- Stops air from crossing under a heat exchanger cell, between two chambers of a ventilation unit.
- Datum: middle of the cabinet's front edge, on the pan's floor; x right, y back.
- The pan's floor is flat up to x 14, then falls away into a wet dish.
- The cell's underside is smooth metal and leans 5° down to the right: 14.1 mm above the floor at x −35, 10.2 mm at x 10.
- The gap to close runs from y 3 to y 362.
- The cell is slid in 14 mm high, then set down. With the support above it, it presses with about 120 N.
- Damp air between 0 and 20 °C, and drips of condensate.
- 4,000 a year.

The gap is a wedge, so a flat strip would be crushed on the right and loose on the left. I saw the section from soft EPDM foam as a wedge too, 20.2 mm high at its left edge and 14.6 at its right. Set down, the cell squeezes it by 30% right across.

The width follows from the force. The foam pushes back with about 7 kPa at that squeeze, and 45 × 359 mm makes 113 N, which the 120 N available can just press home. A much wider strip would hold the cell up.

It lies from x −35 to 10, 4 mm short of the dish, so its foot is glued to flat floor. The free height is nowhere more than 6.1 mm above the gap, so the cell passes over it without rubbing.

CAD program (FreeCAD, mm):

```python
"""Floor seal. z = 0 is the cabinet's lower edge, 18 mm under the pan's floor."""

from math import radians, sqrt, tan
import FreeCAD as App
import Part
from FreeCAD import Vector

T = 1  # sheet of the pan and of the liner behind it
H = T / 2
Y_FACE = 2.5
Y_LINER = 362.5
Z_PAN = 17.5
CELL_H = 228
CELL_TILT = 5
CELL_Z = 143.5
SQUEEZE = 0.3


def cell_face(x, side):
    """Height of the cell's upper (1) or lower (-1) face in the cabinet."""
    return CELL_Z + side * CELL_H / 2 * sqrt(1 + tan(radians(CELL_TILT)) ** 2) - x * tan(radians(CELL_TILT))


xs, z = (-35, 10), Z_PAN + H
corners = [(x, z) for x in xs] + [(x, z + (cell_face(x, -1) - z) / (1 - SQUEEZE)) for x in xs[::-1]]

points = [Vector(px, Y_LINER - H, pz) for px, pz in corners]
profile = Part.Face(Part.makePolygon(points + points[:1]))
result = profile.extrude(Vector(0, -(Y_LINER - Y_FACE - 2 * H), 0))
Part.show(result)
```
